A 30 mm guide rod slides up and down through a fixed plate in a pallet robot's lift, in two wrapped bushes of 30 x 34 x 30 mm. The part wanted holds these bushes and hangs from the plate, which is 5 mm thick, with a 40 mm bore and three countersunk M5 x 12 screws on a 53 mm circle. Its lower end, 75 mm below the plate's top face, is also the lift's upper stop: a 38 mm disc on the rod strikes it with up to 5 kN. Braking pushes the rod sideways with 380 N, 233 mm above the plate. The shelf, 6 mm below the plate's underside, has a hole of 64.5 mm round the rod, which may lie 1 mm off centre. Four to a robot, 600 a year.

Both bushes must share one axis, so they sit in a single 34 mm bore that is finished in one pass. Put flush with the two ends of the 75 mm length, their middles are 45 mm apart. The side force then loads the upper one with about 2.5 kN, or 2.7 MPa on 30 x 30 mm.

The body is turned from 6061-T6 bar, 42 mm across, which leaves a 4 mm wall. The disc lands on the end face with at most 29 MPa.

A 40 mm pilot, 5 mm high, fills the plate's bore and centres the sleeve. Under the plate a flange 8 mm thick holds the M5 threads, so the stop's blow presses it against the plate and does not pull on the screws. At 62 mm across, the flange still enters the shelf's hole when that lies 1 mm off.

The model, in CadQuery:

```python
"""Guide sleeve. z runs up from its lower end, so the plate's top face lies at z = 75."""

import cadquery as cq

STROKE = 160
UPPER_SHELF = 256
GUIDE_SEAT_H = 6
GUIDE_Z = UPPER_SHELF + GUIDE_SEAT_H
DISC_T = 6
SLEEVE_D = 42
SLEEVE_PILOT = 40
SLEEVE_FLANGE = 62
SLEEVE_FLANGE_T = 8
SLEEVE_PCD = 53
BUSH_D = 34
GUIDE_T = 5
PILOT_FIT = 0.02
BELLY_Z = 22
BELLY_T = 4
FRAME_BOTTOM = BELLY_Z + BELLY_T

SLEEVE_Z = FRAME_BOTTOM + DISC_T + STROKE
GUIDE_TOP = GUIDE_Z + GUIDE_T
SLEEVE_L, SLEEVE_PILOT_R = GUIDE_TOP - SLEEVE_Z, (SLEEVE_PILOT - PILOT_FIT) / 2
SLEEVE_PROFILE = [(BUSH_D / 2 + 0.5, 0), (SLEEVE_D / 2 - 0.5, 0), (SLEEVE_D / 2, 0.5), (SLEEVE_D / 2, SLEEVE_L - SLEEVE_FLANGE_T - GUIDE_T), (SLEEVE_FLANGE / 2, SLEEVE_L - SLEEVE_FLANGE_T - GUIDE_T),
                  (SLEEVE_FLANGE / 2, SLEEVE_L - GUIDE_T), (SLEEVE_PILOT_R, SLEEVE_L - GUIDE_T), (SLEEVE_PILOT_R, SLEEVE_L - 0.5), (SLEEVE_PILOT_R - 0.5, SLEEVE_L), (BUSH_D / 2 + 0.5, SLEEVE_L),
                  (BUSH_D / 2, SLEEVE_L - 0.5), (BUSH_D / 2, 0.5)]

sleeve = cq.Workplane("XZ").polyline(SLEEVE_PROFILE).close().revolve(360, (0, 0), (0, 1))
bolt_holes = cq.Workplane("XY").polarArray(SLEEVE_PCD / 2, 60, 360, 3).circle(5 / 2).extrude(SLEEVE_L)

result = sleeve.cut(bolt_holes)
```
